Two small displays form the eyes of a prop skull. They share supply, ground, clock, data, data/command and reset, but each has its own select line. This board joins their leads to one trunk from the main board.

Requirements, measured from the board's middle with y toward the back of the head:

- Two display leads of seven wires arrive from the front and above.
- The trunk has eight wires. Its port on the main board is a row along y, centred at x = 19.5, y = 3; the short lead between them should bow straight across.
- Port sockets: 2.0 mm pitch, 0.5 mm pins, 4.5 mm wide, 3.9 mm longer than their pin row. All plugs pull upward by hand.
- Support posts at (±7.5, ±21.5), for 2.2 mm screws with 4.2 mm heads.
- The main board's edge is at x = 13; the carrier ends at x = −12 and y = 26.
- Supply: 3.3 V, 80 mA for both displays.
- Ten a year, used indoors.

Three sockets have to fit between four screws on a narrow strip. The board is 22 by 50 mm, which leaves 2 mm to the main board and keeps it on its carrier. It is 1.6 mm FR4, etched and drilled, with 2 mm corner radii.

A seven-way socket is 12 + 3.9 = 15.9 mm long, so it fits across the width. Both display ports lie that way near the front, where their leads arrive, with pin rows at y = −15.5 and −9. The 6.5 mm pitch leaves 2 mm between the 4.5 mm wide housings.

The eight-way trunk is 17.9 mm long and runs lengthwise at x = 2. Its middle is at y = 3, level with the port that it faces, so all eight wires bow across side by side at one length.

The 22 pin holes are 0.75 mm for 0.5 mm pins. The four screw holes are 2.7 mm.

The part in CadQuery (millimetres):

```python
"""Splitter board."""

import cadquery as cq

PCB = 1.6
BOARD_HOLE = 2.7
BOARD_CORNER = 2
SPLITTER_SIZE = (22, 50)
SPLITTER_HOLES = [(x, y) for x in (-7.5, 7.5) for y in (-21.5, 21.5)]
SPLITTER_PORTS = {"trunk": (8, 2, 3, 90), "left eye": (7, 0, -15.5, 0), "right eye": (7, 0, -9, 0)}
PH_PITCH = 2
PH_HOLE = 0.75


def port_place(port):
    """The middle of a port's row of pins, on top of its board."""
    _, x, y, turn = port
    return cq.Workplane("XY", origin=(x, y, PCB)).transformed(rotate=(0, 0, turn))


size = SPLITTER_SIZE
holes = SPLITTER_HOLES
ports = SPLITTER_PORTS

board = (
    cq.Workplane("XY")
    .rect(*size)
    .extrude(PCB)
    .edges("|Z")
    .fillet(BOARD_CORNER)
    .faces(">Z")
    .workplane(origin=(0, 0, PCB))
    .pushPoints(holes)
    .hole(BOARD_HOLE)
)
for port in ports.values():
    pins = port_place(port).rarray(PH_PITCH, 1, port[0], 1).circle(PH_HOLE / 2).extrude(-PCB)
    board = board.cut(pins)

result = board
```
